- Carries a media player of up to 12 kg, 435 wide and 320 deep, in the middle bay of a TV cabinet.
- Bay: 582 between its side walls. Depth is measured from the cabinet's front plane, y = 0: the door's back is at y 48, the back panel at y 516.
- Support: four steel pins, 6 in diameter, two in each side wall at y 115 and 435. They stand out 8.5, with a collar 8 in diameter over the first 1.5.
- An oak strip, 6 thick, will cover the front edge.
- The shelf must not slide off when a player is pushed in or pulled out, yet lift off without tools.
- Cables with plugs 45 mm across drop behind it.
- Warm, dry air from the players.
- 120 a year.

Pushing a player in is what would shift this shelf, so its underside has four notches that drop over the pins. Each is 10 long, 7 wide and 5 deep: the pin sits almost wholly inside, and lifting the shelf 5 mm frees it.

The board is 18 mm plywood, 577 x 386. That leaves 2.5 at each end, enough to clear the pins' collars. It stops at y 470, so 46 mm stays open behind for a 45 mm plug.

For 120 N in the middle of a 570 span, with 8,000 N/mm² and the 386 depth, the sag is about 0.3 mm. Plywood also stays flat above a warm player, where a solid board might cup.

Outline and notches are routed from the sheet. The notches have round ends, as the cutter leaves them.

The part in FreeCAD (millimetres):

```python
"""Shelf."""

import FreeCAD as App
import Part
from FreeCAD import Vector

PLY = 18
PARTITION_X = 300
SHELF_W, SHELF_Y = 2 * PARTITION_X - PLY - 5, (84, 470)  # cables drop behind it
PIN_Y = (115, 435)
PIN_NOTCH_L, PIN_NOTCH_W, PIN_NOTCH_D = 10, 7, 5  # the shelf drops over its pins, so that it cannot slide off them
BOTH = (-1, 1)  # left, right


def notch(x, y):
    r = PIN_NOTCH_W / 2
    c = PIN_NOTCH_L - r
    a, b = Vector(x - c, y - r, 0), Vector(x + c, y - r, 0)
    d, e = Vector(x + c, y + r, 0), Vector(x - c, y + r, 0)
    outline = Part.Wire([
        Part.LineSegment(a, b).toShape(),
        Part.Arc(b, Vector(x + PIN_NOTCH_L, y, 0), d).toShape(),
        Part.LineSegment(d, e).toShape(),
        Part.Arc(e, Vector(x - PIN_NOTCH_L, y, 0), a).toShape(),
    ])
    return Part.Face(outline).extrude(Vector(0, 0, PIN_NOTCH_D))


notches = [notch(hand * SHELF_W / 2, y) for hand in BOTH for y in PIN_Y]

shelf = Part.makeBox(
    SHELF_W, SHELF_Y[1] - SHELF_Y[0], PLY, Vector(-SHELF_W / 2, SHELF_Y[0], 0)
).cut(notches)

result = shelf
Part.show(result)
```
